Hold the pilot's camera in the nose of a racing quadcopter, and let its tilt be set from 25 to 55 degrees upward, with a stop just past each end.

Datum: the tilt axis, x to the rear, z up. The camera is a 20 mm square case reaching 5 mm ahead of the axis and 12 mm behind it, 9 g, with an M2 thread in each side on the axis. Two side plates stand 40 mm apart, each with a 4 mm hole in line with the axis for a key. A 5 mm round rod joins them at x = 26.5, z = −4.3; its height can be set by ±0.6 mm before its screws are tightened. Below is a plate with its front edge at x = 9.5 and its top at z = −10.3, solid between x = 14.5 and 40 from 7 to 17 mm either side of the middle, with screw heads 1.65 mm high on it from 9.6 mm outward. Ahead of its front edge the mount may reach lower.

A crash puts 3 N on the camera. 200 a year.

A tilted frame with a cross sleeve and feet suits printing in nylon powder; 200 a year would not repay a mould.

The frame is set at 40 degrees, the middle of the range. Its roof and lower lip are 26.1 mm apart inside, so the case's rear corners touch them 17 degrees either way: 2 × (12 sin 17° + 10 cos 17°). They are the stops.

The cheeks stand 0.3 mm off the case and touch it only at 6.5 mm bosses round the screws, so the friction always acts at the same radius. Nylon creeps, so each M2 × 6 screw has a wave washer under its head, 60 N/mm and 0.9 mm high when free. Tightened to 0.5 mm, it presses with 60 × 0.4 = 24 N and keeps the friction steady; screwed down flat, it would lock the tilt.

The sleeve fills the 40 mm between the side plates, so the mount can't shift sideways. It is reamed to 4.94 mm on a 5 mm land at each end, for a press fit on the rod, and relieved between.

A press fit alone might turn, so two feet reach 12 mm ahead of and behind the rod. The rod is set down until they bear on the plate.

CAD program (build123d, mm):

```python
"""Camera mount. A frame round the camera, pressed onto the rod between the side plates, which is set down until both feet bear on the plate below.

The origin is on the tilt axis, but x runs back along the lens axis: the mount is drawn with the lens level, turned 40 degrees from the brief's datum.
Craft coordinates, which in_mount converts, have the tilt axis at x = -51, z = 46.25.
"""

import math
from build123d import *

SIDES = (-1, 1)
M2_CLEAR = 2.2
ARM_T = 8
PLATE_T = 3
EARED_Z = ARM_T
SLEEVE_BORE, SLEEVE_LAND, SLEEVE_RELIEF = 4.94, 5, 5.5   # nylon sleeves are pressed onto their standoffs, on a reamed land at each end
POD_W, DECK_STANDOFF_L = 40, 20
DECK_Z = EARED_Z + PLATE_T
DECK_TOP = DECK_Z + PLATE_T
TOP_T = 2
TOP_Z = DECK_TOP + DECK_STANDOFF_L
VENT_PITCH = 6.5
VENT_COLUMN = 6
NOSE_VENTS = (-57, 4)
MOUNT_POST = (-24.5, 42)
CAMERA_AT = (NOSE_VENTS[0] + VENT_COLUMN, NOSE_VENTS[1] + 6.5 * VENT_PITCH)   # in line with the top vent, through which a key tightens the tilt
CAMERA_TILT, CAMERA_SWING = 40, 17  # 25 to 55 degrees up, with 2 to spare at each stop
CAMERA_W = 20
CAMERA_BACK = 12
MOUNT_WALL, MOUNT_CHEEK, MOUNT_FRONT, MOUNT_LIP, SLEEVE_R = 2, 3, 4, 14, 4.2
MOUNT_ROOM = CAMERA_BACK * math.sin(math.radians(CAMERA_SWING)) + CAMERA_W / 2 * math.cos(math.radians(CAMERA_SWING))
BOSS_D, BOSS_H = 6.5, 0.3                                         # the cheeks touch the case only round its screws
MOUNT_KEEL_Z, MOUNT_KEEL_X = 38, -42.5
FOOT_REACH, FOOT_TOE, FOOT_Y, FOOT_W = 12, 1.5, 5, 4              # two feet, as long ahead of the post as behind it
LOW = (Align.CENTER, Align.CENTER, Align.MIN)


def outline(corners, radius=0):
    """A polygon through (x, y) or (x, y, radius), its corners rounded."""
    with BuildSketch() as shape:
        Polygon(*[c[:2] for c in corners], align=None)
        for x, y, *own in corners:
            if r := (own[0] if own else radius):
                fillet(shape.vertices().sort_by_distance((x, y, 0))[0], r)
    return shape.sketch


def both_ends(half):
    """Corners of one end, and their mirror image across the y axis."""
    return half + [(-x, y, *r) for x, y, *r in reversed(half) if x]


def turned(corners, angle, shift=(0, 0)):
    c, s = math.cos(math.radians(angle)), math.sin(math.radians(angle))
    return [(shift[0] + x * c - y * s, shift[1] + x * s + y * c, *r) for x, y, *r in corners]


def in_mount(*points):
    """Craft (x, z) as seen from the camera's pivot, x back along the lens axis."""
    return turned([(x - CAMERA_AT[0], z - CAMERA_AT[1]) for x, z in points], CAMERA_TILT)


post, = in_mount(MOUNT_POST)
outer, half, sole = MOUNT_ROOM + MOUNT_WALL, CAMERA_W / 2 + MOUNT_CHEEK, TOP_Z + TOP_T
cheek = [(-MOUNT_FRONT, outer), (-MOUNT_FRONT, -outer), (MOUNT_LIP - MOUNT_FRONT, -outer),
         *in_mount((MOUNT_KEEL_X, MOUNT_KEEL_Z), (MOUNT_POST[0], MOUNT_KEEL_Z)), (post[0], outer)]
foot = in_mount(*[(MOUNT_POST[0] + x, z) for x, z in both_ends([(FOOT_REACH, sole), (FOOT_REACH, sole + FOOT_TOE), (SLEEVE_R - 1, MOUNT_POST[1])])])
with BuildPart() as mount:
    extrude(Plane.XZ * outline(cheek), half, both=True)
    Box(2 * post[0] + 20, CAMERA_W + 2 * BOSS_H, 2 * MOUNT_ROOM, mode=Mode.SUBTRACT)
    with Locations([Pos(0, side * CAMERA_W / 2, 0) * Rot(-90 * side, 0, 0) for side in SIDES]):
        Cone(BOSS_D / 2, BOSS_D / 2 + 2 * BOSS_H, BOSS_H, align=LOW)
    for side in SIDES:
        extrude(Plane.XZ.offset(side * (FOOT_Y + FOOT_W / 2)) * outline(foot), FOOT_W / 2, both=True)
    with Locations(Pos(post[0], 0, post[1]) * Rot(90, 0, 0)):
        Cylinder(SLEEVE_R, POD_W)
        Hole(SLEEVE_BORE / 2)
        Cylinder(SLEEVE_RELIEF / 2, POD_W - 2 * SLEEVE_LAND, mode=Mode.SUBTRACT)
    with Locations(Rot(90, 0, 0)):
        Hole(M2_CLEAR / 2)

result = mount.part
```
